When someone lifts a mower's floating body, this part rises in its well and draws a magnet away from a sensor under the floor. From that floor up: the well is 20.6 mm across and 22 deep; a cap closes it at 22, with a guide hole of 12.4 to 12.6 mm that ends at 31; a light return spring, 14.9 mm inside and 16 long as fitted, pushes down from the cap; and a bending spring of 8 mm bore and 1.6 mm wire, which carries the body, starts at 32 and must hold on by itself. The magnet is 10 × 4 mm, the stroke must end at 8 mm, and the stop may have to bear 18 N; rain reaches some of the wells, and 120,000 are needed a year.

This is a small sliding piece that has to grip a spring at one end and hold a glued magnet at the other. Nylon suits both, and a two-plate mould forms it.

The magnet's pocket opens at the bottom, so at rest the magnet lies as near the sensor as the floor allows. At 10.1 mm the pocket is 0.1 mm wider than the magnet and doesn't grip it, so the magnet must be glued in: if it fell out, it would stay by the sensor and hide the lift. The foot is 20 mm across and 6 high, which guides the plunger in the well and leaves the return spring its 16 mm.

A collar of 14.4 mm centres that spring. It ends at 14 mm, so it meets the cap after exactly 8 mm of lift; 18 N there is about 0.5 MPa. Above it a stem of about 12 mm slides in the cap's hole with some 0.3 mm of room all round.

The top spigot is 8.3 mm, so the 8 mm spring grips it. A flat on the foot, 9 mm from the axis, carries the mould's gate, and its stub can't rub on the well.

CAD program (CadQuery, mm):

```python
"""Post plunger."""

import math
import cadquery as cq

RIB_DRAFT = 0.6
MAGNET_H = 4
MAGNET_SEAT = 10.1
POST_WELL = 22
POST_BORE = 20.6
POST_STEM = 12
POST_SPIGOT = 8
POST_SPRING_Z = (32, 52)
SPIGOT_L = 4.5
SPIGOT_GRIP = 0.3
SHELL_LIFT = 8


def taper(height, angle):
    return abs(height) * math.tan(math.radians(angle))


PLUNGER_FOOT = 6
PLUNGER_FLAT = 9

stop, shoulder, tip, stem, spigot = POST_WELL - SHELL_LIFT, POST_SPRING_Z[0], POST_SPRING_Z[0] + SPIGOT_L, POST_STEM / 2, (POST_SPIGOT + SPIGOT_GRIP) / 2

outside = [(POST_BORE / 2 - 0.3, 0), (POST_BORE / 2 - 0.35, PLUNGER_FOOT), (stem + 1.2, PLUNGER_FOOT), (stem + 1.1, stop), (stem + 0.05, stop), (stem - 0.15, shoulder)]
outside += [(spigot, shoulder), (spigot, tip - 0.8), (spigot - 0.45, tip), (0, tip)]
inside = [(0, tip - 2), (1.9, tip - 2), (2, shoulder - 2.5), (3.3, shoulder - 2.5), (3.6, MAGNET_H), (MAGNET_SEAT / 2, MAGNET_H), (MAGNET_SEAT / 2, 0.4), (MAGNET_SEAT / 2 + 0.3, 0)]
plunger = cq.Workplane("XZ").polyline(outside + inside).close().revolve(360, (0, 0, 0), (0, 1, 0))

# keeps the gate off the well
flat = (
    cq.Workplane("XZ")
    .polyline([
        (PLUNGER_FLAT, 0),
        (POST_BORE, 0),
        (POST_BORE, PLUNGER_FOOT),
        (PLUNGER_FLAT - taper(PLUNGER_FOOT, RIB_DRAFT), PLUNGER_FOOT),
    ])
    .close()
    .extrude(6, both=True)
)

result = plunger.cut(flat)
```
